One end of a robot's balancing cylinder swings through about 27° on a pivot that stands out from an iron casting, held at one end only. The casting has a 47 mm bore, 70 mm deep, with a 42 mm opening in its floor; the cylinder's bronze bush has a 50.04 mm bore once it is pressed in, is 69.8 mm long and starts right at the casting's face, and a retaining plate with two 9 mm holes 28 mm apart keeps it on. The cylinder pulls with up to 36 kN at the bush's middle, 35 mm from the face, with every lift of the arm. Make 1,000 a year.

The pivot is a cantilever, and it is worst loaded where it enters the casting: 36 kN × 35 mm on a 47 mm section gives 1,260 N·m / 10.2 cm³ = 124 MPa. As this comes and goes with each lift, the pin is 42CrMo4. A sharp corner between seat and journal would lie just there, and a crack would start in it. So the seat has a relief groove against the shoulder, 0.8 mm deep with a 0.8 mm radius in each corner. It leaves 45.4 mm, and as the pin stands free of the bore along the groove's 2 mm floor, the arm grows to 37 mm: 1,330 N·m / 9.2 cm³ = 145 MPa. In a shallower groove that radius would run up the shoulder, and the edge of the bore would catch on it before the shoulder bears.

It is turned with two diameters. The seat is 47.04 mm over 69 mm and is pressed into its bore. The journal is 49.96 mm, and the 1.5 mm shoulder between them stops the pin at the right depth. With a seat exactly as long as the bore is deep it might not: in a bore cut 0.1 mm shallow the pin's end would land on the floor first, and the shoulder would stand 0.1 mm off. So the seat ends 1 mm short of the floor.

The journal is 70 mm long, 0.2 mm more than the bush. So the retaining plate tightens on the pin's end and never pinches the bush. Two M8 threads in that end take the plate's screws.

The bush sees only 36,000 / (50 × 69.8) = 10 MPa, but it rubs in one narrow arc. The journal is therefore induction-hardened and ground.

The part in FreeCAD (millimetres):

```python
"""Rear pin. Z runs outward from the floor of the casting's bore; the casting's face is at z = 70."""

import math
import FreeCAD as App
import Part
from FreeCAD import Vector

LEAD_IN = 0.5
SLIP = 0.04
TIGHT = 0.02
PITCH = {3: 0.5, 4: 0.7, 5: 0.8, 6: 1, 8: 1.25, 10: 1.5, 12: 1.75, 16: 2, 20: 2.5, 24: 3}
Z = Vector(0, 0, 1)


def polar(radius, angle, x=0, y=0):
    return x + radius * math.cos(math.radians(angle)), y + radius * math.sin(math.radians(angle))


def line(*points):
    """The straight edges through (radius, z) points."""
    return Part.makePolygon([Vector(r, 0, z) for r, z in points]).Edges


def arc(centre, radius, start, end):
    """An arc round a (radius, z) centre, between two angles."""
    points = [polar(radius, angle, *centre) for angle in (start, (start + end) / 2, end)]
    return Part.Arc(*[Vector(r, 0, z) for r, z in points]).toShape()


def turned(edges):
    """A solid of revolution from the closed outline of its half section."""
    return Part.Face(Part.Wire(edges)).revolve(Vector(0, 0, 0), Z, 360)


def tapped(at, size, thread):
    """The cutter of a tapped hole that goes down from a point; thread: the thread's depth."""
    drill = size - PITCH[size]
    depth = thread + 2 * PITCH[size]
    hole = turned(line((0, -depth - 0.3 * drill), (drill / 2, -depth), (drill / 2, -thread),
                       (size / 2, -thread), (size / 2, 0), (0, 0), (0, -depth - 0.3 * drill)))
    return hole.translated(at)


REAR_PIN_D, REAR_PIN_SEAT, REAR_PIN_SUNK = 50, 47, 70
EYE_WIDTH = 68
REAR_PIN_START = 1  # the seat ends short of the bore's floor, so that the shoulder bears first
REAR_PIN_LENGTH = REAR_PIN_SUNK + EYE_WIDTH + 2  # from the bore's floor to the pin's outer end
SEAT_R = REAR_PIN_SEAT / 2 + TIGHT
JOURNAL_R = (REAR_PIN_D - SLIP) / 2  # an f7 journal: 0.08 of play is left in the pressed bush
RELIEF, RELIEF_FLOOR = 0.8, 2  # the groove at the shoulder: its depth, which is also its radius, and the width of its floor

# the groove runs out into the seat at 45 degrees
RUNOUT_CENTRE = (SEAT_R, REAR_PIN_SUNK - RELIEF_FLOOR + RELIEF * math.tan(math.radians(22.5)))
SHOULDER_CENTRE = (SEAT_R, REAR_PIN_SUNK - RELIEF)

REAR_PIN_OUTSIDE = [
    *line((0, REAR_PIN_START),
          (SEAT_R - LEAD_IN, REAR_PIN_START),
          (SEAT_R, REAR_PIN_START + LEAD_IN),
          (SEAT_R, REAR_PIN_SUNK - RELIEF_FLOOR - RELIEF),
          polar(RELIEF, 225, *RUNOUT_CENTRE)),
    arc(RUNOUT_CENTRE, RELIEF, 225, 180),
    *line(polar(RELIEF, 180, *RUNOUT_CENTRE), polar(RELIEF, 180, *SHOULDER_CENTRE)),
    arc(SHOULDER_CENTRE, RELIEF, 180, 90),
    *line(polar(RELIEF, 90, *SHOULDER_CENTRE),
          (JOURNAL_R - LEAD_IN, REAR_PIN_SUNK),
          (JOURNAL_R, REAR_PIN_SUNK + LEAD_IN),
          (JOURNAL_R, REAR_PIN_LENGTH - LEAD_IN),
          (JOURNAL_R - LEAD_IN, REAR_PIN_LENGTH),
          (0, REAR_PIN_LENGTH),
          (0, REAR_PIN_START)),
]
CAP_HOLES = [tapped(Vector(0, y, REAR_PIN_LENGTH), 8, 17) for y in (-14, 14)]

pin = turned(REAR_PIN_OUTSIDE)
for hole in CAP_HOLES:
    pin = pin.cut(hole)

result = pin
Part.show(result)
```
